- Keeps a rope sheave's axle from working out of a beam's side wall, either way.
- Datum: a point on the wall's outer face, 18 mm below the axle's centre.
- The axle is 50 mm thick. Just outside the wall it has a round groove, 40 mm in diameter and 5.2 mm wide, followed by a 52 mm collar.
- The wall has two M8 threads, 25 mm to each side and 30 mm below the datum.
- Axle, sheave and bearing weigh about 6 kg. Shaking can push them along the axle with 600 N.
- The axle must come out on site with hand tools.
- Rain and rock grit reach this place.
- Quantity: 80 a year.

A flat plate that dips into the groove stops the axle both ways: the thick shank meets its back and the collar its front.

At 4 mm thick it enters the 5.2 mm groove with 1.2 mm of play. Its upper edge lies 2.5 mm below the datum, 0.5 mm from the groove's bottom, so it never pinches the axle. Behind the collar it overlaps by 5.5 mm.

The plate is 80 mm wide and ends 44 mm below the datum, which leaves 14 to 15 mm from each screw to the edge. If the axle pushes outward, the plate bends at its screws: 600 × 25 / ((80 − 2 × 9) × 4² / 6) = 91 MPa.

It is laser-cut S355 with 9 mm holes. Zinc plating suits it better than paint, which the shaking axle would knock off. Two screws free the axle.

The groove rules out 5 mm sheet. Hot-rolled sheet may come about 0.3 mm too thick, and at 5.3 mm a plate would miss the 5.2 mm groove by 0.1 mm. The thickest 4 mm sheet leaves 0.9 mm of play. The thinnest lets the axle shift by 1.5 mm, and still stops it both ways.

The part in CadQuery (millimetres):

```python
"""Axle keeper."""

import cadquery as cq

CLEAR = {3: 3.2, 4: 4.5, 6: 6.6, 8: 9, 10: 11, 12: 13.5, 16: 17.5, 22: 22.5, 30: 30.5, 36: 36.5}  # screw: clearance hole
SIDES = (1, -1)
AXLE_Z = 18
AXLE_NECK_D, KEEPER_T, KEEPER_SCREWS = 40, 4, [(s * 25, -30) for s in SIDES]  # axle holders as in DIN 15058; sheet of 5 may not enter the groove of 5.2


def span(x0, x1, y0, y1, radius, thickness):
    return (
        cq.Workplane("XY")
        .moveTo((x0 + x1) / 2, (y0 + y1) / 2)
        .rect(x1 - x0, y1 - y0)
        .extrude(thickness)
        .edges("|Z")
        .fillet(radius)
    )


def make_axle_keeper():
    return (
        span(-40, 40, -44, AXLE_Z - AXLE_NECK_D / 2 - 0.5, 5, KEEPER_T)
        .faces(">Z")
        .workplane(origin=(0, 0, 0))
        .pushPoints(KEEPER_SCREWS)
        .hole(CLEAR[8])
    )


result = make_axle_keeper()
```
